A floor robot carries its side brush on an arm that swings out by 60°, and this is the arm's lower half, which holds the gears. Datum: the swing axis and the plane where a cover closes it from above. Two gears turn on 2 x 12 mm steel pins at 13.25 and 26.5 mm along the arm; their undersides are 6.1 and 9.2 mm below the plane. The brush's wheel is at 39.75 mm, 9.3 mm below, with a 6.8 mm shaft going down. All wheels are 21.2 mm across. The cover has two screw holes at 17.6 mm radius, 250° and 305° from the arm's line, in lugs that reach 2 mm below the plane, for 2.2 x 6.5 mm tapping screws. A ring under the pivot carries the arm 11.2 mm below the plane. The brush hub's rim comes up to 12 mm below it, but leaves a 9 mm radius free round the shaft down to 15.3 mm. The brush takes 0.2 N m, and blows reach 11 N at its axis. Wet, dusty floors; 300,000 a year.

Gear centres must hold in a damp place, which rules out nylon. Glass-filled PBT barely swells and is stiff enough for walls and floor of 1.5 mm.

The arm is a tray 11 mm deep, tapering from 28 mm wide at the pivot to 25.6 mm at the brush, so the 21.2 mm wheels run clear. That depth leaves 0.2 mm above the supporting ring and 1 mm above the brush hub, but only 0.4 mm where the second pin's boss stands 0.6 mm below the floor, over the hub's rim.

Each pin is pressed into a boss that also carries its gear. The bosses end 6.3 and 9.3 mm below the cover plane, just under their gears. At the brush, a 10 mm tube goes down into the hollow of the hub and gives the shaft a plain bearing of 6.95 mm bore and 5.7 mm length without making the whole arm deeper. Two ears on the outside take the cover's screws, clear of the gears.

CAD program (build123d, mm):

```python
"""Swing arm. The origin is on the swing axis, 33 mm below the cover plane; x runs along the arm to the brush, z up."""

from functools import cache
from math import acos, atan2, cos, degrees, dist, radians, sin
from build123d import *

DRAFT = 0.6
CORNER, TIGHT_CORNER = 1, 0.5  # inside corners between walls, and where a neighbour stands close
SMALL_PILOT = 1.7
SMALL_BOSS = 4.8
SIDE_PINS = (22.8, 22)
SLEEVE_R = 14
PIN_GRIP = 1.98
LEAD_IN = 0.3
MOTOR_PINION = (0.5, 12)
SIDE_STAGE = (MOTOR_PINION, (0.5, 41))  # three of them, 40:1
SWING_Z = 22
SWING_SPLIT = 33
SWING_EARS = (250, 305)
SWING_EAR_R = 17.6
SIDE_BOSSES = (26.7, 23.7)


def polar(r, angle, at=(0, 0)):
    return at[0] + r * cos(radians(angle)), at[1] + r * sin(radians(angle))


def bearing(a, b):
    return degrees(atan2(b[1] - a[1], b[0] - a[0]))


def filled(wire):
    face = Face(wire)
    return Sketch([face if face.normal_at().Z > 0 else -face])


def disc(r, at=(0, 0)):
    return filled(Wire.make_circle(r, Plane((at[0], at[1], 0))))


def discs(r, places):
    return [disc(r, at) for at in places]


def hull(*circles):
    """Outline round circles (centre, radius) that are listed counter-clockwise."""
    pairs = list(zip(circles, circles[1:] + circles[:1]))
    normals = [bearing(a, b) - degrees(acos((ra - rb) / dist(a, b))) for (a, ra), (b, rb) in pairs]
    edges = []
    for k, ((a, ra), (b, rb)) in enumerate(pairs):
        n, turn = normals[k], (normals[(k + 1) % len(pairs)] - normals[k]) % 360
        edges += [Edge.make_line(polar(ra, n, a), polar(rb, n, b)), Edge.make_three_point_arc(*[polar(rb, n + turn * t, b) for t in (0, 0.5, 1)])]
    return filled(Wire(edges))


def faces_of(sketch):
    return [f for s in sketch for f in faces_of(s)] if isinstance(sketch, (list, tuple)) else list(sketch.faces())


def prism(sketch, a, b, draft=None, on=Plane.XY):
    """Extrusions from level a to level b that narrow on the way; walls up to 3 high have no draft."""
    draft = (DRAFT if abs(b - a) > 3.01 else 0) if draft is None else draft
    base, way, solids = on.offset(a), on.z_dir * (1 if b > a else -1), []
    for face in faces_of(sketch):
        solid = Solid.extrude(face.moved(base.location), way * abs(b - a))
        walls = [f for f in solid.faces() if abs(f.normal_at().dot(way)) < 0.5]
        solids.append(solid.draft(walls, Plane(base.origin, z_dir=way), draft) if draft else solid)
    return solids


def at_level(shape, level, on=Plane.XY):
    """The edges that lie in a level."""
    return [e for e in shape.edges() if all(abs((e @ t - on.origin).dot(on.z_dir) - level) < 1e-4 for t in (0, 0.3, 1))]


def hollow(sketch, a, b, r=CORNER, on=Plane.XY):
    """A prism whose end at level b is rounded: a pocket with a fillet round its floor."""
    return [solid.fillet(r, at_level(solid, b, on)) for solid in prism(sketch, a, b, on=on)]


def corners_of(part, edges, least=0):
    """Those of the edges, longer than least, at which two faces meet in a sharp inside corner."""
    sides, solid = {}, part.solid()
    for face in solid.faces():
        for edge in face.edges():
            sides.setdefault(edge, []).append(face)
    normals = {e: [face.normal_at(e @ 0.5) for face in sides[e]] for e in edges if e.length > least}
    return [e for e, (a, *b) in normals.items() if b and a.get_angle(b[0]) > 25 and solid.is_inside(e @ 0.5 + (a - b[0]) * 0.05)]


def spun(points):
    """A solid of revolution about z from its (radius, z) profile."""
    return Solid.revolve(Face(Wire.make_polygon([(r, 0, z) for r, z in points])), 360, Axis.Z)


def solids_of(things):
    return [s for t in things for s in solids_of(t)] if isinstance(things, (list, tuple)) else list(things.solids())


def put(*things):
    add(solids_of(things))


def take(*things):
    add(solids_of(things), mode=Mode.SUBTRACT)


def placed(place, things):
    return [s.moved(place) for s in solids_of(things)]


def pins(d, places, a, b):
    """Plain holes or pins along z."""
    return prism(discs(d / 2, places), a, b, 0)


def pin_seat(d, depth, flat=0):
    """A seat with a lead-in, which ends in a flat if it is sintered; z = 0 is its mouth."""
    return spun([(0, 0), (d / 2 + flat + LEAD_IN, 0), *[(d / 2 + flat, LEAD_IN)] * (flat > 0), (d / 2, LEAD_IN), (d / 2, depth), (0, depth)])


def centres(stage):
    (m, a), (_, b) = stage
    return m * (a + b) / 2


def on_z(at, z, way=1, turn=0):
    return Location(Plane(origin=(at[0], at[1], z), x_dir=(cos(radians(turn)), sin(radians(turn)), 0), z_dir=(0, 0, way)))


SIDE_AXES = [(k * centres(SIDE_STAGE), 0) for k in range(4)]


def swing_outline(inset=0):
    return hull((SIDE_AXES[0], SLEEVE_R - inset), (SIDE_AXES[3], 12.8 - inset))


@cache
def make_swing_arm():
    ears = [polar(SWING_EAR_R, a) for a in SWING_EARS]
    with BuildPart() as arm:
        put(prism(swing_outline(), SWING_SPLIT, SWING_Z), prism([hull((at, SMALL_BOSS / 2), (polar(13.6, a), 1)) for at, a in zip(ears, SWING_EARS)], SWING_SPLIT - 2, SWING_Z), prism(disc(5, SIDE_AXES[3]), SWING_Z, 17.8))
        fillet(corners_of(arm, at_level(arm, SWING_Z)), TIGHT_CORNER)
        take(hollow(swing_outline(1.5), SWING_SPLIT, SWING_Z + 1.5, TIGHT_CORNER))
        put(prism(disc(2.1, SIDE_AXES[1]), SWING_Z + 1, SIDE_BOSSES[0]), prism(disc(2.2, SIDE_AXES[2]), SIDE_PINS[1] - 0.6, SIDE_BOSSES[1]))
        take(pins(6.95, [SIDE_AXES[3]], 17, 24), pins(1.4, [SIDE_AXES[2]], 17, 24), [placed(on_z(at, top, -1), pin_seat(PIN_GRIP, top - z)) for at, top, z in zip(SIDE_AXES[1:], SIDE_BOSSES, SIDE_PINS)], pins(SMALL_PILOT, ears, SWING_Z + 1.5, SWING_SPLIT))
    return arm.part


result = make_swing_arm()
```
